A drone's upper radio antenna stands upright on its top cover and needs a housing against rain and knocks.

- Antenna, 2.4 and 5.8 GHz: a blade 18 long and 0.8 thick that reaches 28 mm above the cover's seat. Its foot is 2.3 x 19.9 mm, up to 3 mm high.
- Cover: a flat seat, 9 x 35.6 mm with rounded ends. From its middle rises a spigot of 4.9 x 31.5 mm, 3 mm high, with rounded ends and sides that lean in 1.5°.
- The joint must keep out rain and show no screws.
- Outdoors all year, -20 to 45 °C; the only loads are the wind of flight and handling.
- Keep it light, since it sits high on the aircraft.
- 20,000 a year.

The housing must let radio through, which rules out metal and carbon. I mould it in PC-ABS, as a hollow blade open at the foot.

The cavity is 5.0 x 31.6 mm at the foot, which leaves about 0.05 mm a side round the spigot for glue. The bond seals the joint and needs no screw. With a 1.2 mm wall the outside becomes 7.4 x 34 mm, and it stays on the seat all round.

Inside and outside both lean 1.5°, so the wall stays even and the deep core draws out straight. At the antenna's tip the cavity is still 3.5 mm wide, far more than the 0.8 mm blade. The fin is 31.5 mm high with a 1.4 mm roof, so the tip has about 2 mm above it. The top edge is rounded to 1.5 mm.

CAD program (FreeCAD, mm):

```python
"""Top fin."""

import math
import FreeCAD as App
import Part
from FreeCAD import Vector

FIN_FOOT = 100.5
FIN_TOP = 132
FIN_W = 7.4
FIN_L = 34


def outline(w, h, r, z=0.0):
    """A closed oblong line with rounded corners, at height z."""
    bends = []
    for i, j, start in ((1, -1, -90), (1, 1, 0), (-1, 1, 90), (-1, -1, 180)):
        centre = Vector(i * (w / 2 - r), j * (h / 2 - r), z)
        angles = [math.radians(start + turn) for turn in (0, 45, 90)]
        bends.append([centre + Vector(r * math.cos(a), r * math.sin(a), 0) for a in angles])
    edges = []
    for bend, following in zip(bends, bends[1:] + bends[:1]):
        edges.append(Part.Arc(*bend).toShape())
        edges.append(Part.LineSegment(bend[-1], following[0]).toShape())
    return Part.Wire(edges)


def prism(w, h, r, z0, z1, draft):
    """An outline extruded from z0 to z1, narrowing on the way by the draft."""
    by = (z1 - z0) * math.tan(math.radians(draft))
    return Part.makeLoft([outline(w, h, r, z0), outline(w - 2 * by, h - 2 * by, r - by, z1)], True, True)


def make_top_fin():
    height = FIN_TOP - FIN_FOOT
    fin = prism(FIN_W, FIN_L, 3.6, 0, height, 1.5)
    fin = fin.makeFillet(1.5, [e for e in fin.Edges if e.CenterOfMass.z > height - 0.01])
    return fin.cut(prism(FIN_W - 2 * 1.2, FIN_L - 2 * 1.2, 3.6 - 1.2, 0, height - 1.4, 1.5))


result = make_top_fin()
Part.show(result)
```
